Between a robot's mop cloth and its water lies the piece asked for here: the floor of a shallow tank. Use mm, x to the tail from the body's centre, z from the robot's floor contact.

The tank's upper half, in clear polycarbonate, stands on yours at z = 9.5 with 1.5 walls. Its outline runs through (173, 0), (146, ±98), (112, ±134), (79, ±130), (69, ±117) and (66, ±103). It has bulkheads 1.8 thick at y = ±80, and the water is between them. The joint must be watertight.

The cloth's backing has its top at z = 7 and reaches forward to x = 56.5. Four hook-and-loop strips, 8 by 40 and 1 thick, hold it at (64.5, ±50) and (157, ±57), with their length across the robot; the rear two are turned by 17.5° to follow the tail. Felt wicks, 7 in diameter and 4 thick, pass water down to it. Ahead of x = 66, other parts begin at z = 9.8 between y = -93 and 80; further out the room rises from z = 12 at x = 58.5 to z = 18.3 at x = 64.5.

If the cloth snags, it drags with up to 24 N. Annual quantity 100,000.

The upper half is polycarbonate, so the floor is too: like plastics weld into a tight seam. It is moulded as a plate 1.5 mm thick, from z = 8 to 9.5, which leaves exactly the strips' 1 mm above the cloth.

The front strips lie partly ahead of the tank, so the plate runs on as an apron to x = 58.5. Two gussets near its ends stand 0.2 mm ahead of the tank's front wall and lean on it if the apron is bent up. The apron stays 0.3 mm below the parts above it.

Four ribs under the plate reach down to the backing, so the cloth is held flat between its strips. A low lip along the sides and tail stiffens the plate.

A tongue 1 mm high runs inside the upper half's walls and locates it for welding; gaps let the bulkheads through. Flat on flat, an ultrasonic weld would find no ridge to melt and couldn't be trusted to hold water. So the plate carries an energy director, 0.5 mm high with a 60° tip, under the middle of the upper half's walls and of both bulkheads. Until it melts, the upper half stands 0.5 mm high, with the tongue still 0.5 mm inside its walls.

The three wick holes are 5.9 mm, at x = 112 and y = -55, 0 and 55. They squeeze the 7 mm felt, which holds it and slows the water.

The part in CadQuery (millimetres):

```python
"""Tank base."""

import math
import cadquery as cq

THIN = 1.8
DRAFT = 1.0
TAIL_X = 173
TANK_X = 66
APRON_X = 58.5
TANK_Z0 = 8
TANK_WALL = 1.5
WATER_Y = 80
WICKS = ((112, -55), (112, 0), (112, 55))
CLOTH_T, CLOTH_Z = 3, 4  # the bound backing; its pile reaches from there to the floor
RIDGE_W, RIDGE_H, RIDGE_LEAN = 0.6, 0.5, 30  # energy director of the weld; its two flanks make a tip of 60 degrees

APRON_Y = 103
FLANK, TIP = (146, 98), (112, 134)
TANK_FRONT = [(79, 130), (69, 117), (TANK_X, APRON_Y)]
BASE_FRONT = [(79, 130), (69, 117), (60, 75)]  # the same slanted sides, run on into the apron


def mop_outline(front, z):
    """The mop in plan: an arc round the tail that tightens into the two flanks."""
    flank, tip = cq.Vector(*FLANK), cq.Vector(*TIP)
    back = cq.Edge.makeThreePointArc(cq.Vector(FLANK[0], -FLANK[1]), cq.Vector(TAIL_X, 0), flank)
    side = cq.Edge.makeTangentArc(flank, back.tangentAt(1), tip)
    shoulder = cq.Edge.makeTangentArc(tip, side.tangentAt(1), cq.Vector(*front[0]))
    a, b = side.positionAt(0.5), shoulder.positionAt(0.5)
    outline = (
        cq.Workplane("XY", origin=(0, 0, z))
        .moveTo(FLANK[0], -FLANK[1])
        .threePointArc((TAIL_X, 0), FLANK)
        .threePointArc((a.x, a.y), TIP)
        .threePointArc((b.x, b.y), front[0])
    )
    for x, y in [*front[1:], *((x, -y) for x, y in front[::-1])]:
        outline = outline.lineTo(x, y)
    return (
        outline.threePointArc((b.x, -b.y), (TIP[0], -TIP[1]))
        .threePointArc((a.x, -a.y), (FLANK[0], -FLANK[1]))
        .close()
    )


def prism(front, by, z0, z1, lean):
    """The mop's outline, grown by an offset at z0 and extruded to z1; its sides lean in on the way."""
    outline = mop_outline(front, z0)
    if by:
        outline = outline.offset2D(by, "intersection")
    return outline.extrude(z1 - z0, taper=lean)


def block(x0, x1, y0, y1, z0, z1, lean):
    return (
        cq.Workplane("XY", origin=((x0 + x1) / 2, (y0 + y1) / 2, z0))
        .rect(x1 - x0, y1 - y0)
        .extrude(z1 - z0, taper=lean)
    )


def bars(y, w0, w1, z0, z1):
    """Bars across the tank at y and -y, w0 wide at z0 and w1 wide at z1."""
    return (
        cq.Workplane("YZ", origin=(60, 0, 0))
        .polyline([(y - w0 / 2, z0), (y + w0 / 2, z0), (y + w1 / 2, z1), (y - w1 / 2, z1)])
        .close()
        .extrude(120)
        .mirror("XZ", union=True)
    )


def weld_ridge(z0, z1):
    """The energy director, under the middle of the cover's walls and bulkheads."""
    half, lean_in = RIDGE_W / 2, (z1 - z0) * math.tan(math.radians(RIDGE_LEAN))
    ridge = prism(TANK_FRONT, half - TANK_WALL / 2, z0, z1, RIDGE_LEAN)
    rooms = prism(TANK_FRONT, -TANK_WALL / 2 - half + lean_in, z1, z0, RIDGE_LEAN)
    rooms = rooms.cut(bars(WATER_Y + THIN / 2, RIDGE_W, RIDGE_W - 2 * lean_in, z0, z1))
    return ridge.cut(rooms)


seam = TANK_Z0 + TANK_WALL

# plate with its apron, hollow underneath
part = prism(BASE_FRONT, 0, seam, TANK_Z0 - 0.9, 2).union(
    block(APRON_X, 100, -APRON_Y, APRON_Y, seam, TANK_Z0 - 0.9, 2)
)
part = part.cut(prism(BASE_FRONT, -1.6, TANK_Z0 - 2, TANK_Z0, 2))
part = part.cut(block(APRON_X - 4 + 1.6, 100, -APRON_Y + 1.6, APRON_Y - 1.6, TANK_Z0 - 2, TANK_Z0, 2))

# ribs that back the cloth
for x, y in ((82, 120), (102, 125), (122, 118), (142, 90)):
    part = part.union(block(x - 0.5, x + 0.5, -y, y, TANK_Z0 + 0.5, CLOTH_Z + CLOTH_T, 2))

gusset = (
    cq.Workplane("XZ", origin=(0, 110, 0))
    .polyline([
        (APRON_X + 0.5, seam - 0.5),
        (TANK_X - 0.2, seam - 0.5),
        (TANK_X - 0.3, 15.5),
        (TANK_X - 1.3, 15.5),
        (APRON_X + 0.5, seam),
    ])
    .close()
    .extrude(20)
    .intersect(block(0, 90, APRON_Y - 1.7, APRON_Y - 0.3, seam - 0.5, 16, DRAFT))
)
part = part.union(gusset).union(gusset.mirror("XZ"))

# tongue that locates the cover
tongue_z0, tongue_z1 = TANK_Z0 + 1, seam + 1
tongue_lean = (tongue_z1 - tongue_z0) * math.tan(math.radians(2))
tongue = prism(TANK_FRONT, -TANK_WALL - 0.15, tongue_z0, tongue_z1, 2).cut(
    prism(TANK_FRONT, -TANK_WALL - 0.15 - 1.2 + tongue_lean, tongue_z1, tongue_z0, 2)
)
part = part.union(tongue)
gap = THIN + 0.6
part = part.cut(bars(WATER_Y + THIN / 2, gap, gap + 2 * (13 - seam) * math.tan(math.radians(2)), seam, 13))

part = part.union(weld_ridge(seam, seam + RIDGE_H))  # runs on through the tongue's gaps
part = part.cut(cq.Workplane("XY", origin=(0, 0, 5)).pushPoints(WICKS).circle(5.9 / 2).extrude(7))

result = part
```
